- Carries the control units in a mower's rear box, so that they can be wired on the bench and fitted as one.
- Four M5 posts stand on the box's wall, 380 mm apart across and 114 mm in height. They hold the plate 6 mm off the wall. Datum: the lower post beside the batteries.
- Free room beyond the posts: 32 mm towards the batteries, 22 mm on the other side, 44 mm below, 158 mm above.
- The plate goes in through the box's rear opening, 260 mm high, which reaches from 16 mm below the lower posts to 130 mm above the upper ones.
- Two motor controllers, 118 x 95 mm, M4 holes 132 mm apart, 0.75 kg each. Each sheds about 50 W when working hard.
- Contactor, main fuse and receiver: M4 holes 56 mm apart.
- Fuse block and bus bar: M4 holes 96 mm apart.
- Control board, 190 x 110 mm: six M3 points, 90 mm apart in two rows 100 mm apart.
- Constant vibration; no access from behind once fitted.
- 300 a year.

Heat from the two controllers decides the material. Aluminium spreads it much better than steel, so the plate is 3 mm 5052, cut by laser and left bare, since paint would insulate the controllers' feet.

It measures 410 x 250 mm and stays inside the free room on all sides. It passes the rear opening with 5 mm to spare above and below. The controllers and the contactor, the heaviest units, sit between the two rows of posts. The light board, fuses, bus bar and receiver go on the part that stands 125 mm above the upper row.

Nobody can hold a nut behind the plate, so every unit screws into a pressed-in one: fourteen 5.4 mm holes for M4 nuts, and six 4.2 mm holes for the board's M3 stand-offs. Four 5.5 mm holes take the posts' screws. The corners are rounded to 6 mm, for the fitters' hands and the cables.

The model, in build123d:

```python
"""Electronics plate. Its x and z are the machine's, its y is not: the datum post lies at x = -45, z = 421, with the batteries toward +x. The units stand on the face y = 0, and the posts meet the face y = -3."""

from build123d import *

CLEAR = {4: 4.5, 5: 5.5, 6: 6.6, 8: 9, 10: 11, 12: 13}  # clearance holes
CLINCH_HOLE = {4: 5.4, 6: 8.7}
STANDOFF_HOLE = {3: 4.2, 5: 7.1}
TRAY_T = 3
TRAY_X = (-440, -30)
TRAY_Z = (410, 660)
TRAY_POSTS = [(x, z) for x in (-425, -45) for z in (421, 535)]
CONTROLLERS_AT, CONTROLLER_HOLES = [(-355, 478), (-190, 478)], 132
CONTACTOR_AT, FUSE_AT, RECEIVER_AT, SMALL_HOLES = (-72, 485), (-75, 595), (-185, 640), 56
BUS_AT = [(-172, 595), (-172, 555)]
BUS_HOLES = 96
BOARD_AT = (-335, 600)
BOARD_HOLES = [(u, v) for u in (-90, 0, 90) for v in (-50, 50)]


def outline(corners):
    """A polygon; a corner (u, v, radius) is rounded."""
    with BuildSketch() as flat:
        Polygon(*[c[:2] for c in corners], align=None)
        for u, v, *radius in corners:
            if radius and radius[0]:
                fillet(flat.vertices().sort_by_distance((u, v, 0))[0], radius[0])
    return flat.sketch


def holes(spots, diameter):
    """Cuts round holes in the open sketch."""
    with Locations(*spots):
        Circle(diameter / 2, mode=Mode.SUBTRACT)


TRAY_SCREWS = [(x + way * CONTROLLER_HOLES / 2, z) for x, z in CONTROLLERS_AT for way in (-1, 1)] + [(CONTACTOR_AT[0], CONTACTOR_AT[1] + way * SMALL_HOLES / 2) for way in (-1, 1)]
TRAY_SCREWS += [(x + way * SMALL_HOLES / 2, z) for x, z in (FUSE_AT, RECEIVER_AT) for way in (-1, 1)] + [(x + way * BUS_HOLES / 2, z) for x, z in BUS_AT for way in (-1, 1)]
BOARD_POSTS = [(BOARD_AT[0] - u, BOARD_AT[1] + v) for u, v in BOARD_HOLES]

with BuildPart() as plate:
    with BuildSketch(Plane.XZ):
        add(outline([(TRAY_X[0], TRAY_Z[0], 6), (TRAY_X[1], TRAY_Z[0], 6), (TRAY_X[1], TRAY_Z[1], 6), (TRAY_X[0], TRAY_Z[1], 6)]))
        holes(TRAY_POSTS, CLEAR[5])
        holes(TRAY_SCREWS, CLINCH_HOLE[4])
        holes(BOARD_POSTS, STANDOFF_HOLE[3])
    extrude(amount=TRAY_T)

result = plate.part
```
